Four of these uprights, 12,000 a year, stand on the side walls of a freezer chamber 1,300 mm high and hold its four shelves, whose tops lie every 260 mm from the floor up. Each shelf rests on loose 2 mm thick clips that bring up to 316 N apiece; a clip has an upper hook 14 mm high, which reaches 7 mm behind the upright's front face and hangs over metal up to 1.6 mm thick, and a lower tongue 7 mm high whose underside rests 26 mm below the hook's neck; the neck rests 24 mm below the shelf's top. Sample racks stand 14.5 mm off the wall, and the clip's spine takes 3.6 mm of that in front of the upright, which leaves 10.9 mm between wall and upright's front face. The chamber sees −86 °C, frost and ethanol.

The hook needs free space behind a thin front, so the section is a hat: a crown 20 mm wide standing 10 mm off the wall, with a brim on each side to weld down. The hook then clears the wall by 3 mm and the racks keep their room, 0.9 mm clear of the clips.

The metal is 304, 1.2 mm thick, inside the hook's 1.6 mm. A clip presses on 2 × 1.2 mm of slot edge: 316 / 2.4 = 132 MPa, about 60% of the yield stress.

The slots are 2.5 × 15 mm, so the hook enters with 1 mm to spare. They repeat every 26 mm, a tenth of the shelf spacing, so all shelves meet the same pattern.

At more than 14 km of one section a year, roll forming pays. The slots are punched first, in the flat middle of the crown, clear of the bends.

The part in FreeCAD (millimetres):

```python
"""Pilaster, drawn lying down: y points up the wall from the chamber's mid-height, the front face lies on z = 0 and the wall on z = 10."""

import math

import FreeCAD as App
import Part
from FreeCAD import Vector

ROOM_H = 1300
ROOM_Z = 616
ROOM_MID = ROOM_Z + ROOM_H / 2
BAYS = 5
BAY = ROOM_H / BAYS
SHELF_H = 20
SHELF_T = 1.2
SHELF_ZS = [ROOM_Z + k * BAY for k in range(1, BAYS)]
HAT_BRIM = 14
PILASTER_L, PILASTER_W, PILASTER_D = 1200, 20, 10
SLOT_W = 2.5
SLOT_L = 15
SLOT_PITCH = 26
SLOTS = 40
CLIP_NECK = 9
CLIP_LUG = 5


def folded(points, t, long, r=None):
    """Sheet bent along y; points (x, z) lie on its middle plane, and the inside radius is one thickness unless given."""
    radius = (r or t) + t / 2
    points = [Vector(x, -long / 2, z) for x, z in points]
    runs = [(b - a).normalize() for a, b in zip(points, points[1:])]
    normals = [Vector(-d.z, 0, d.x) for d in runs]
    edges, starts, ends = [], [], []
    for side in (t / 2, -t / 2):
        start = points[0] + normals[0] * side
        starts.append(start)
        for i, p in enumerate(points[1:-1]):
            turn = 1 if runs[i + 1].dot(normals[i]) > 0 else -1
            reach = radius * math.tan(runs[i].getAngle(runs[i + 1]) / 2)
            centre = p - runs[i] * reach + normals[i] * (turn * radius)
            a = p - runs[i] * reach + normals[i] * side
            b = p + runs[i + 1] * reach + normals[i + 1] * side
            middle = centre + (p - centre).normalize() * (radius - turn * side)
            edges.append(Part.LineSegment(start, a).toShape())
            edges.append(Part.Arc(a, middle, b).toShape())
            start = b
        end = points[-1] + normals[-1] * side
        edges.append(Part.LineSegment(start, end).toShape())
        ends.append(end)
    edges.append(Part.LineSegment(*starts).toShape())
    edges.append(Part.LineSegment(*ends).toShape())
    profile = Part.Face(Part.Wire(Part.sortEdges(edges)[0]))
    return profile.extrude(Vector(0, long, 0))


def hat(wide, high, long, t):
    x, z = (wide - t) / 2, high - t / 2
    return folded([(-x - HAT_BRIM, z), (-x, z), (-x, t / 2), (x, t / 2), (x, z), (x + HAT_BRIM, z)], t, long)


def pilaster_slots():
    first = SHELF_ZS[0] - SHELF_H - ROOM_MID + CLIP_LUG - CLIP_NECK + SLOT_L / 2 - 4 * SLOT_PITCH
    return [(0, first + k * SLOT_PITCH) for k in range(SLOTS)]


pilaster = hat(PILASTER_W, PILASTER_D, PILASTER_L, SHELF_T)
pilaster = pilaster.cut([
    Part.makeBox(SLOT_W, SLOT_L, 4 * SHELF_T, Vector(x - SLOT_W / 2, y - SLOT_L / 2, -2 * SHELF_T))
    for x, y in pilaster_slots()
])

result = pilaster
Part.show(result)
```
